- Purpose: the grip by which an overhead hoist lifts a full 9 kg wafer pod. Proof load 180 N upward, taken under two opposite edges.
- Datum: the pod's roof at the vertical axis; y to the rear. The roof falls 1° rearward.
- Hoist side: SEMI E47.1 outline 142 mm square with edge notches, top 30 above the datum, centre hole 35 across opening to a 50 mm cone.
- Pod side: dovetail rails 7 high, bevelled 35°, open to the rear. The channel is 108 wide at y −57 and widens 3° a side.
- Two roof bosses, 9 wide and 15 long, end at y 47, x ±22, 4 above the datum, with M4 holes facing rearward.
- Washed in water either way up, dried at 70 °C; no metal; must conduct static.
- 20,000 a year.

The lift should go through the rails, leaving the bosses only to stop the piece sliding back. So the foot is a matching dovetail, and two screws pass through an upright rear wall into the bosses.

I injection mould it in conductive polycarbonate. A solid block 30 mm high would sink and weigh too much, so the neck is hollow from below with 3 mm walls, and slides form the deck's underside.

The deck is 3.5 mm thick at its edge and about 4.1 at the neck, since the underside slopes 1.5°. With 90 N on each of two edges, 23 mm out from the neck, 90 x 23 / (101 x 4.1²/6) gives about 7 MPa. A 3 mm rim stands round the deck, and two crossed ribs, 7 mm deep, brace it inside the neck.

The centre hole has its own collar, 12 mm deep. Slots low and high in the rear wall drain the neck, whether the pod is washed upright or upside down. Upside down, a cross rib from side wall to side wall would dam up to 7 mm of water, over 20 ml, in front of it. So this rib is 86 mm long, which leaves nearly 5 mm open at each side wall, and no more than the 1 mm below the slots is left for the dryer. At these gaps the deck is a plain 3.5 mm thick, and 90 x 23 / (101 x 3.5²/6) gives about 10 MPa at most, which polycarbonate bears easily.

The edge notches can't yet be taken as SEMI E47.1, since their places are not from its tables. They must be set from those tables before the mould is cut. The model below doesn't have this change yet, so I ask the lead engineer to get the tables, and to hold the mould until the notches are set.

The part in build123d (millimetres):

```python
"""Robotic flange. The hoist's grip, with a coned hole for its centring pin.

The origin lies on the pod's vertical axis, 141.5 below the brief's datum on the roof; z is up and y to the rear.
"""

from math import cos, radians, sin, sqrt, tan
from build123d import *

DATUM = -1
MID = DATUM + 166.5  # height in the pod of the door's middle, where this part has its origin
SHEET = 3
RIM = 3.5
DRAFT = 1
FINE_DRAFT = 0.6
BODY_H = 141.5
ROOF_BAR = 86
BEVEL = 35
RAIL_H = 7
FLANGE_SEAT = dict(front=-57, rear=57, half=54, splay=3, corner=12)
FLANGE_W, FLANGE_TOP, FLANGE_RIM, DECK, NECK_T = 142, DATUM + 338 - MID, 3, 3.5, 3  # SEMI E47.1
HOLE_R, CONE_R, HOLE_DEEP = 17.5, 25, 12  # for the hoist's centring pin
LOCK_Y = 47
LOCK_W = 9
LOCKS = [(x, BODY_H + 4) for x in (-22, 22)]  # the roof's two bosses, and the screws that hold the neck's rear wall to them
CLEAR_D = 4.5
S, C = sin(radians(DRAFT)), cos(radians(DRAFT))
ROOF = Plane((0, 0, BODY_H), x_dir=(0, C, -S), z_dir=(0, S, C))  # x runs to the rear


def slope(angle):
    return tan(radians(angle))


def across(y):
    """An upright plane at y, facing the front."""
    return Plane.XZ.offset(-y)


def dovetail(plane, height, grow, front, rear, half, splay, corner):
    """A bevelled foot on a plane, which widens to the rear, so that it slides in from there."""
    wide = half + (rear - front) * slope(splay)
    with BuildPart() as foot:
        with BuildSketch(plane) as outline:
            Polygon((front, -half), (rear, -wide), (rear, wide), (front, half), align=None)
            fillet(outline.vertices(), corner)
            offset(amount=grow)
        extrude(amount=height, taper=BEVEL)
    return foot.part


def flange_neck(inset, top):
    """The flange's neck with its dovetail foot and upright rear wall, or the room in it."""
    with BuildPart() as neck:
        add(dovetail(ROOF, RAIL_H + 1, -inset, **FLANGE_SEAT))
        extrude(neck.faces().sort_by(Axis.Z)[-1], amount=22, taper=2)
        split(bisect_by=Plane.XY.offset(top), keep=Keep.BOTTOM)
        split(bisect_by=Plane(Pos(0, LOCK_Y + NECK_T + 0.05 - inset, LOCKS[0][1]) * Rot(90 + FINE_DRAFT, 0, 0)))
    return neck.part


DECK_Z = FLANGE_TOP - FLANGE_RIM - DECK
SOFFITS = [Plane(Rot(0, 0, turn) * Pos(FLANGE_W / 2, 0, DECK_Z) * Rot(0, -1.5, 0)) for turn in (0, 90, 180, 270)]


def flange_outline(inset):
    """SEMI E47.1: 142 square, with notches that differ by side. Their places are not from its tables."""
    half = FLANGE_W / 2
    with BuildSketch() as outline:
        Rectangle(FLANGE_W - 2 * inset, FLANGE_W - 2 * inset)
        chamfer(outline.vertices(), 13 - inset / 2)
        with Locations((0, -half), (-30, -half), (30, -half), (half, 0), (half, -30), (0, half), (-half, 0), (-half, 45)):
            RegularPolygon(5 + inset * sqrt(2), 4, mode=Mode.SUBTRACT)
    return outline.sketch


with BuildPart() as flange:
    with BuildSketch(Plane.XY.offset(DECK_Z - 1)):
        add(flange_outline(0))
    extrude(amount=FLANGE_TOP - DECK_Z + 1, taper=DRAFT)
    for soffit in SOFFITS:
        split(bisect_by=soffit)
    with BuildSketch(Plane.XY.offset(FLANGE_TOP)):
        add(flange_outline(RIM))
    extrude(amount=-FLANGE_RIM, mode=Mode.SUBTRACT)
    add(flange_neck(0, DECK_Z + 1))
    with BuildSketch(across(-LOCK_Y)), Locations((0, DECK_Z + 1)), GridLocations(ROOF_BAR, 0, 2, 1):  # two uprights in front
        Rectangle(SHEET, 14, align=(Align.CENTER, Align.MAX))
    extrude(amount=11, taper=DRAFT)
    add(flange_neck(NECK_T, DECK_Z), mode=Mode.SUBTRACT)
    with BuildSketch(across(10 - LOCK_Y)), Locations([(x, z - 2) for x, z in LOCKS]):  # gaps that pass the roof's bosses
        RectangleRounded(LOCK_W + 1.5, 18, 2)
    extrude(amount=25, taper=-DRAFT, mode=Mode.SUBTRACT)
    with BuildSketch(across(LOCK_Y - 2)):  # screw holes, and drains for a pod that is upright or upside down
        with Locations(LOCKS):
            Circle(CLEAR_D / 2 + 0.1)
        with Locations((0, BODY_H), (-36, DECK_Z - 3.5), (36, DECK_Z - 3.5)):
            RectangleRounded(12, 5, 1.5)
    extrude(amount=-10, taper=-DRAFT, mode=Mode.SUBTRACT)
    with BuildSketch(Plane.XY.offset(DECK_Z)):  # ribs under the deck: one from the front wall to the collar, one across, which stops short of the side walls for water
        with Locations((0, -50)):
            Rectangle(2.4, 70, align=(Align.CENTER, Align.MIN))
        Rectangle(86, 2.4)
    extrude(amount=-7, taper=DRAFT)
    with BuildSketch(Plane.XZ), Locations((0, DECK_Z + DECK)):
        Polygon((0, -HOLE_DEEP), (HOLE_R + 2.5, -HOLE_DEEP), (HOLE_R + 2.8, -9), (CONE_R + 1, -DECK), (0, -DECK), align=None)
    revolve()
    with BuildSketch(Plane.XZ), Locations((0, DECK_Z + DECK)):
        Polygon((0, -HOLE_DEEP), (HOLE_R, -HOLE_DEEP), (HOLE_R + 0.1, HOLE_R - CONE_R), (CONE_R, 0), (0, 0), align=None)
    revolve(mode=Mode.SUBTRACT)

result = flange.part
```
